Design the lower-left half of an aircraft servo's case, 300 a year. The case is 108 wide, 125 high, 130 deep; end bosses may add 15 front and rear. Datum: front lower-left corner; x right, z up, y back (mm). The split falls rightward at 48° through x 54, z 62.5.

- Other half: 6 mm dowels 62 down the split from its middle, y 1.5 and 128.5; M5 screws along x at z 12 and 113, y −6 and 136, each thrusting 1 kN along the split.
- Two 22 × 6 bearings, x 39, z 38, from y 0 and 8.2, circlip between; 100 N.
- Motor bracket, y 61.5: seats 8.5 beyond that axis from the split; M4 at ±25, 3 mm dowels at ±31.
- Airframe: M4, x 31, z 80.
- Clear a 67 mm disc, x 69, z 87, back to y 2.
- Left wall (y, z): 11.4 × 20 window 25, 62, M3 at ±20 high, ±9 along; M20×1 24, 101.5; M3 102±15, 84±21; M4 56, 84.5; M3 3, 109.5.

Dusty, vibrating.

The half needs thin walls, local thick spots and accurate seats, so I sand cast it in A356 and machine the seats. The outside draws from the split, where the sloping walls release by themselves. So does the hollow, except at the round bearing boss, which stands 7 mm out of the front wall, across the draw. A sand core therefore shapes the hollow, and the side of its box that carries the boss comes off forward first.

- Walls are 4 mm and the front is 6.5 mm. A boss behind the front wall lets one through bore hold both bearings in line.
- Two ribs rise to the bracket. Only their tops are milled, tapped and dowelled.
- Cones inside the left wall give the M4 and all but one of the M3 threads 6.5 to 8 mm of length in a 4 mm wall.
- The rear wall thickens to 6.5 mm near the ends of the split; at the lower end a dowel presses in there. The split's dowels sit 8 mm deep.
- A 2.3 mm recess leaves 0.3 mm behind the disc.
- Notches at both ends of the split take a screwdriver for opening.

Nothing stands out from the left wall: the case may grow only front and rear, and even a low boss of 3 mm there would make it 111 mm wide instead of 108.

The model, in FreeCAD:

```python
"""Lower housing, lying on its split face.

The origin is the split's middle, in the front (output) face. X runs up the split, Y to the rear, Z away from the split.
"""

import math
import FreeCAD as App
import Part
from FreeCAD import Vector

WIDTH, HEIGHT = 108, 125
DEPTH = 130
SPLIT = 48  # slope of the split plane
WALL, FRONT_WALL = 4, 6.5
DRAFT_OUT, DRAFT_IN = 1, 1.5  # the output face has no draft: it is milled flat and square to the shafts for the airframe bracket
CORNER_R, EDGE_R, BOSS_EDGE_R, BOSS_ROOT_R, ROOT_R, SEAM = 5, 3, 3.5, 3, 2.5, 0.5
SPLIT_END, ROOM_END = 80, 75  # half the length of the split face, outside and inside
BOSS_W, BOSS_H, BOSS_RISE = 27, 28, 12
BOSS_END = 46.6  # where the split leaves a boss, from the middle
CLAMP_EDGE, CLAMP_OUT = 12, 6  # clamp screw from the top or bottom, and from the face
SPOT = 0.3  # depth of the spot faces
CLAMP_SEAT_D = 10
SEAT_CUTTER_D, SEAT_FLOOR = 10, 0.8  # the inner screw seats are side-milled
SPLIT_DOWEL, SPLIT_DOWEL_IN, SPLIT_DOWELS = (6, 14), 8, [(62, y) for y in (1.5, DEPTH - 1.5)]
DOWEL_PAD = 18  # the rear wall is as thick as the front one this far from each end of the split
DOWEL_GRIP = 0.02
PRY_D, PRY_IN, PRY_DEEP = 16, 3, 1.5  # a notch for a screwdriver at each end of the split
MOUNT_HOLE_LOWER = (31, 80)
MOUNT_CSK_D = 4.6
MOUNT_DEEP = 10
RIB_CUTTER_D = 16
RIB_TAP = 9.5
RIB_T, RIB_INNER, RIB_STOCK, RIB_SEAT, RIB_DOWEL_IN = 11, 20.5, 1.5, 35, 6  # two ribs carry the motor bracket
STUB_X, STUB_D, STUB_STOCK, STUB_CUTTER_D = 6.5, 6, 1.5, 10  # cones on the inside of the left wall carry its threads
LEAD_IN = 0.3
OUTPUT = (69, 87)
MAIN_BEARING = (10, 22, 6, 13.2, 18.4)
CIRCLIP_SLOT = 1.1  # DIN 471 and 472
INPUT_BOSS_D, INPUT_BOSS_H, INPUT_BOSS_DRAFT, INPUT_BORE_L = 29, 7, 10, 15.5
INPUT_CIRCLIP_Y = MAIN_BEARING[2]
INPUT_GROOVE_Y = INPUT_CIRCLIP_Y - 0.05
GUARD_D, GUARD_T, GUARD_SEAT_Y = 67, 5, 2  # thickness and seat
GUARD_SEAT_D = GUARD_D + 0.6
GUARD_RELIEF_Y = GUARD_SEAT_Y + 0.3  # the plate clears the lower half, and lifts off with the upper one
BRACKET_Y = 56.5
BRACKET_T = 10
BRACKET_FOOT = 8.5
BRACKET_SCREW = 25
BRACKET_DOWEL = 31
BRACKET_MID_Y = BRACKET_Y + BRACKET_T / 2
ENTRY, ENTRY_SCREWS = (25, 62), 20
WINDOW_W, WINDOW_H, WINDOW_R, NECK_SCREWS = 11.4, 20, 3, 9  # the way of the harness, and a screw on each side of it
CAP = (24, 101.5)
CAP_SEAL_D = 24
CAP_THREAD = 20
BOND = (3, 109.5)
BOND_TAP = 6.5
BOARD = (102, 84)
STANDOFF_CSK_D = 3.6
BOARD_HOLES = [(a, b) for a in (-15, 15) for b in (-21, 21)]
CLIP = (56, 74)
CLIP_REACH = 10.5
INTERNAL_CIRCLIP_GROOVE = 23  # groove diameter
SIN, COS = math.sin(math.radians(SPLIT)), math.cos(math.radians(SPLIT))
PITCH = {2: 0.4, 2.5: 0.45, 3: 0.5, 4: 0.7, 5: 0.8}
SIDE = Vector(COS, 0, SIN)  # out of the half's own side wall


def bore(place, d, deep):
    """A place is a point and the direction out of the material."""
    point, out = place
    return [Part.makeCylinder(d / 2, deep, point, out * -1)]


def countersink(place, d):
    point, out = place
    return [Part.makeCone(d / 2, 0, d / 2, point, out * -1)]


def seat(place, d, deep):
    """A bore that something fits, with its lead-in."""
    point, out = place
    return bore(place, d, deep) + [Part.makeCone(d / 2 + LEAD_IN, d / 2, LEAD_IN, point, out * -1)]


def tapped(place, d, deep):
    """A blind thread; its core hole goes two pitches further."""
    return bore(place, d, deep) + bore(place, d - PITCH[d], deep + 2 * PITCH[d])


def slanted(a, b):
    return a * COS - b * SIN, a * SIN + b * COS


def in_upper(place):
    return slanted(place[0] - WIDTH / 2, place[1] - HEIGHT / 2)


def in_lower(place):
    return slanted(WIDTH / 2 - place[0], HEIGHT / 2 - place[1])


def across(place, y):
    """The point at (X, Z) and this depth."""
    return Vector(place[0], y, place[1])


def on_face(place, y):
    """A place at (X, Z), looking out of the output face."""
    return across(place, y), Vector(0, -1, 0)


def on_left(place, x=0):
    """A place at (depth, height), looking out of the half's own side wall."""
    return across(in_lower((x, place[1])), place[0]), SIDE


def on_split(x, y, z=0):
    """A place looking out of the split face."""
    return Vector(x, y, z), Vector(0, 0, -1)


def slope(angle):
    return math.tan(math.radians(angle))


BELOW = 8  # the drafted faces run on this far past the split
SHAFT_IN_HALF = in_upper(OUTPUT)  # the disc's axis in the upper half; the bearings' axis, x 39, z 38, lies at the same place in the lower one
RIB_TOP = SHAFT_IN_HALF[1] + BRACKET_FOOT
CLAMP_DEPTHS = (-CLAMP_OUT, DEPTH + CLAMP_OUT)
CLAMP_SEATS = [(SPOT, HEIGHT - CLAMP_EDGE), (WIDTH - BOSS_W + SPOT, CLAMP_EDGE)]
CAP_SPOT_D = CAP_SEAL_D + 1
SPOT_FACES = [*(((y, HEIGHT - CLAMP_EDGE), CLAMP_SEAT_D) for y in CLAMP_DEPTHS), (BOND, 7)]
ENTRY_HOLES = [(0, ENTRY_SCREWS), (0, -ENTRY_SCREWS), (NECK_SCREWS, 0), (-NECK_SCREWS, 0)]
ENTRY_TAPS = [(ENTRY[0] + a, ENTRY[1] + b) for a, b in ENTRY_HOLES]
PRY_NOTCHES = [(side * (SPLIT_END - PRY_IN + PRY_D / 2), DEPTH / 2, 0) for side in (1, -1)]
STANDOFFS = [(BOARD[0] + a, BOARD[1] + b) for a, b in BOARD_HOLES]
CLIP_SCREW = (CLIP[0], CLIP[1] + CLIP_REACH)


def profile(points, radius, corners):
    """A closed wire through the points, with the numbered corners rounded."""
    arcs, ends = [], []
    for i, p in enumerate(points):
        if i not in corners:
            arcs.append(None)
            ends.append((p, p))
            continue
        u = (points[i - 1] - p).normalize()
        v = (points[(i + 1) % len(points)] - p).normalize()
        half_angle = u.getAngle(v) / 2
        reach = radius / math.tan(half_angle)
        middle = p + (u + v).normalize() * (radius / math.sin(half_angle) - radius)
        start, end = p + u * reach, p + v * reach
        arcs.append(Part.Arc(start, middle, end).toShape())
        ends.append((start, end))
    edges = []
    for i, arc in enumerate(arcs):
        if arc:
            edges.append(arc)
        edges.append(Part.LineSegment(ends[i][1], ends[(i + 1) % len(ends)][0]).toShape())
    return Part.Wire(edges)


def along_depth(points, radius, corners):
    """A section in (X, Z), drawn out far past both end faces."""
    wire = profile([across(p, -2 * DEPTH) for p in points], radius, corners)
    return Part.Face(wire).extrude(Vector(0, 4 * DEPTH, 0))


def trough(wall, end, radius):
    """A half seen along the depth: two walls of the box, and a drafted flat at each end of the split."""
    a, b, t = WIDTH / 2 - wall, HEIGHT / 2 - wall, slope(2)
    left, right = (b - end * SIN) / (COS - t * SIN), (a - end * COS) / (SIN - t * COS)
    points = [(end + t * BELOW, -BELOW), (end - t * right, right), slanted(a, b), (t * left - end, left), (-end - t * BELOW, -BELOW)]
    return along_depth(points, radius, (1, 2, 3))


def wedge(front, rear, draft, far, faced=False):
    """A half seen along the split: its two end faces with their draft, which facing takes off the front one."""
    t = slope(draft)
    lean = 0 if faced else t
    points = [(front - lean * BELOW, -BELOW), (rear + t * BELOW, -BELOW), (rear - t * HEIGHT, HEIGHT), (front + lean * HEIGHT, HEIGHT)]
    wire = Part.makePolygon([Vector(-far, y, z) for y, z in points + points[:1]])
    return Part.Face(wire).extrude(Vector(2 * far, 0, 0))


def boss_sections():
    """The two corner bosses, drawn on past the walls."""
    a, b, t, far = WIDTH / 2 - BOSS_W, HEIGHT / 2 - BOSS_H, slope(2), SPLIT_END + 15
    left, right = (BOSS_END * COS - a) / (SIN - t * COS), (BOSS_END * SIN - b) / (COS - t * SIN)
    top = slanted(-a, HEIGHT / 2 + 10)
    first = along_depth([(t * BELOW - BOSS_END, -BELOW), (-BOSS_END - t * left, left), top, (-far, top[1]), (-far, -BELOW)], CORNER_R, (1,))
    top = slanted(WIDTH / 2 + 10, -b)
    second = along_depth([(far, -BELOW), (far, top[1]), top, (BOSS_END + t * right, right), (BOSS_END - t * BELOW, -BELOW)], CORNER_R, (3,))
    return first, second


def outer_body():
    far = SPLIT_END + 15
    ends = wedge(-BOSS_RISE, DEPTH + BOSS_RISE, DRAFT_OUT, far)
    body = wedge(0, DEPTH, DRAFT_OUT, far, faced=True)
    body = body.multiFuse([boss.common(ends) for boss in boss_sections()]).removeSplitter()

    def rise(e):
        return abs(e.CenterOfMass.y - DEPTH / 2) - DEPTH / 2

    def inner(shape):
        return [e for e in shape.Edges if e.BoundBox.YLength < 2 and abs(e.CenterOfMass.x) < SPLIT_END - 5 and -BELOW + 1 < e.CenterOfMass.z < BOSS_H]

    body = body.makeFillet(BOSS_ROOT_R, [e for e in inner(body) if rise(e) < 1])
    body = body.makeFillet(BOSS_EDGE_R, [e for e in inner(body) if rise(e) > BOSS_RISE - 1])
    body = body.common(trough(0, SPLIT_END, CORNER_R))
    walls = [f for f in body.Faces if f.BoundBox.YLength > DEPTH / 2 and f.CenterOfMass.z > -BELOW + 0.1]
    return body.makeFillet(EDGE_R, [e for f in walls for e in f.Edges if e.BoundBox.YLength < DEPTH / 2])


def outer_half():
    """The broken edges of the two halves make the groove of the seam."""
    far = SPLIT_END + 15
    below = Part.makeBox(2 * far, 2 * DEPTH, 2 * BELOW, Vector(-far, -DEPTH / 2, -2 * BELOW))
    body = outer_body().cut(below)
    split_face = min(body.Faces, key=lambda f: f.CenterOfMass.z)
    return body.makeChamfer(SEAM, split_face.Edges)


def room(front_wall):
    hollow = trough(WALL, ROOM_END, EDGE_R + 0.5).common(wedge(front_wall, DEPTH - WALL, DRAFT_IN, SPLIT_END))
    hollow = hollow.makeFillet(EDGE_R, [e for e in hollow.Edges if e.BoundBox.YLength < DEPTH / 2 and e.CenterOfMass.z > -BELOW + 0.1])
    for side in (1, -1):  # pads behind the rear bosses
        sections = []
        for high in (0, HEIGHT / 3):
            grow = high * slope(DRAFT_IN)
            middle = Vector(side * ROOM_END, DEPTH - FRONT_WALL + WALL, high - BELOW)
            v = WALL + grow
            mean = DOWEL_PAD + WALL + grow * math.sqrt(2)
            points = [middle + Vector(a, b, 0) for a, b in ((v - mean, -v), (mean - v, -v), (mean + v, v), (-mean - v, v))]
            sections.append(Part.makePolygon(points + points[:1]))
        hollow = hollow.cut(Part.makeLoft(sections, True, True))
    return hollow


def lower_room():
    """The hollow of the lower half leaves two ribs for the motor bracket, a boss for the pinion shaft's bearings, and the cones on the left wall."""
    high = INPUT_BORE_L - WALL
    pad = Part.makeCone(INPUT_BOSS_D / 2 + high * slope(INPUT_BOSS_DRAFT), INPUT_BOSS_D / 2, high, across(SHAFT_IN_HALF, WALL), Vector(0, 1, 0))
    pad = pad.cut(room(FRONT_WALL + INPUT_BOSS_H))

    hollow = room(FRONT_WALL)
    for side in (1, -1):
        sections = []
        for high in (0, BOSS_H):
            grow = high * slope(DRAFT_IN)
            middle = Vector(SHAFT_IN_HALF[0] + side * (RIB_INNER + WIDTH / 4), BRACKET_MID_Y, RIB_TOP - RIB_STOCK + high)
            w, t = WIDTH / 4 + grow, RIB_T / 2 + grow
            points = [middle + Vector(a, b, 0) for a, b in ((-w, -t), (w, -t), (w, t), (-w, t))]
            sections.append(profile(points, ROOT_R + grow, range(4)))
        hollow = hollow.cut(Part.makeLoft(sections, True, True))

    def at_rib_root(e):
        """The edge lies in one of the two walls, around a rib."""
        points = [v.Point for v in e.Vertexes]
        in_side = all(abs(p.x * COS + p.z * SIN - (WIDTH / 2 - WALL)) < 0.01 for p in points)
        in_floor = all(abs(p.z * COS - p.x * SIN - (HEIGHT / 2 - WALL)) < 0.01 for p in points)
        return (in_side or in_floor) and all(abs(p.y - BRACKET_MID_Y) < RIB_T for p in points)

    hollow = hollow.makeFillet(ROOT_R - 0.5, [e for e in hollow.Edges if at_rib_root(e)])
    hollow = hollow.cut(pad)

    def at_boss_root(e):
        """The edge runs around the bearing boss, in the front wall."""
        return all(v.Y < FRONT_WALL + 3 and math.hypot(v.X - SHAFT_IN_HALF[0], v.Z - SHAFT_IN_HALF[1]) < INPUT_BOSS_D / 2 + 3 for v in e.Vertexes)

    hollow = hollow.makeFillet(ROOT_R, [e for e in hollow.Edges if at_boss_root(e)])
    high = STUB_X + STUB_STOCK - WALL + 1
    for p in (*ENTRY_TAPS, *STANDOFFS, CLIP_SCREW):
        point, out = on_left(p, WALL - 1)
        hollow = hollow.cut(Part.makeCone(STUB_D / 2 + high, STUB_D / 2, high, point, out * -1))
    return hollow


x = SHAFT_IN_HALF[0]
half = outer_half().cut(lower_room())
cuts = []
for side in (1, -1):  # seats of the motor bracket
    corner = Vector(x + side * (RIB_SEAT - RIB_CUTTER_D / 2) - RIB_CUTTER_D / 2, BRACKET_MID_Y - RIB_T, 0)
    cuts.append(Part.makeBox(RIB_CUTTER_D, 2 * RIB_T, RIB_TOP, corner))
for side in (1, -1):
    cuts += tapped(on_split(x + side * BRACKET_SCREW, BRACKET_MID_Y, RIB_TOP), 4, RIB_TAP)
    cuts += seat(on_split(x + side * BRACKET_DOWEL, BRACKET_MID_Y, RIB_TOP), 3 - DOWEL_GRIP, RIB_DOWEL_IN)
for u, y in SPLIT_DOWELS:
    cuts += seat(on_split(-u, y), SPLIT_DOWEL[0] - DOWEL_GRIP, SPLIT_DOWEL_IN)
for notch in PRY_NOTCHES:
    cuts.append(Part.makeCylinder(PRY_D / 2, PRY_DEEP, Vector(*notch)))
cuts.append(Part.makeCylinder(GUARD_SEAT_D / 2, GUARD_T, *on_face(in_lower(OUTPUT), GUARD_RELIEF_Y)))
cuts += seat(on_face(SHAFT_IN_HALF, 0), MAIN_BEARING[1], INPUT_BORE_L)
cuts += bore(on_face(SHAFT_IN_HALF, INPUT_GROOVE_Y), INTERNAL_CIRCLIP_GROOVE, CIRCLIP_SLOT)
cuts += bore(on_face(in_lower(MOUNT_HOLE_LOWER), 0), 4, MOUNT_DEEP)
cuts += countersink(on_face(in_lower(MOUNT_HOLE_LOWER), 0), MOUNT_CSK_D)

for y, way in ((-SEAT_FLOOR, 1), (DEPTH + SEAT_FLOOR, -1)):  # seats of the lower clamp screws
    r, reach = SEAT_CUTTER_D / 2, CLAMP_SEAT_D / 2
    outline = [(r, -reach), (r, reach), (0, reach + r), (-r, reach), (-r, -reach), (0, -reach - r)]
    p = [across(in_lower((CLAMP_SEATS[1][0] - r + a, CLAMP_EDGE + b)), y) for a, b in outline]
    slot = Part.Wire([
        Part.LineSegment(p[0], p[1]).toShape(),
        Part.Arc(p[1], p[2], p[3]).toShape(),
        Part.LineSegment(p[3], p[4]).toShape(),
        Part.Arc(p[4], p[5], p[0]).toShape(),
    ])
    cuts.append(Part.Face(slot).extrude(Vector(0, -way * BOSS_RISE, 0)))
for start, height in CLAMP_SEATS:
    for y in CLAMP_DEPTHS:
        cuts += bore(on_left((y, height), start), 5.5, BOSS_W)
for place, d in (*SPOT_FACES, (CAP, CAP_SPOT_D)):
    cuts.append(Part.makeCylinder(d / 2, WALL, *on_left(place, SPOT)))

corners = [(-1, -1), (1, -1), (1, 1), (-1, 1)]
window = profile([on_left((ENTRY[0] + a * WINDOW_W / 2, ENTRY[1] + b * WINDOW_H / 2))[0] for a, b in corners], WINDOW_R, range(4))
cuts.append(Part.Face(window).extrude(SIDE * (-STUB_X - STUB_STOCK)))
for places, d in (([CAP], CAP_THREAD), ([CLIP_SCREW], 4), (ENTRY_TAPS + STANDOFFS, 3)):
    for p in places:
        cuts += bore(on_left(p), d, STUB_X + STUB_STOCK if d < STUB_D else WALL + 1)
for p in (*STANDOFFS, CLIP_SCREW):
    cuts += bore(on_left(p, STUB_X), STUB_CUTTER_D, STUB_STOCK + 1)
for p in STANDOFFS:
    cuts += countersink((on_left(p, STUB_X)[0], SIDE * -1), STANDOFF_CSK_D)
cuts += tapped(on_left(BOND), 3, BOND_TAP)

for tool in cuts:
    half = half.cut(tool)

result = half.removeSplitter()
Part.show(result)
```
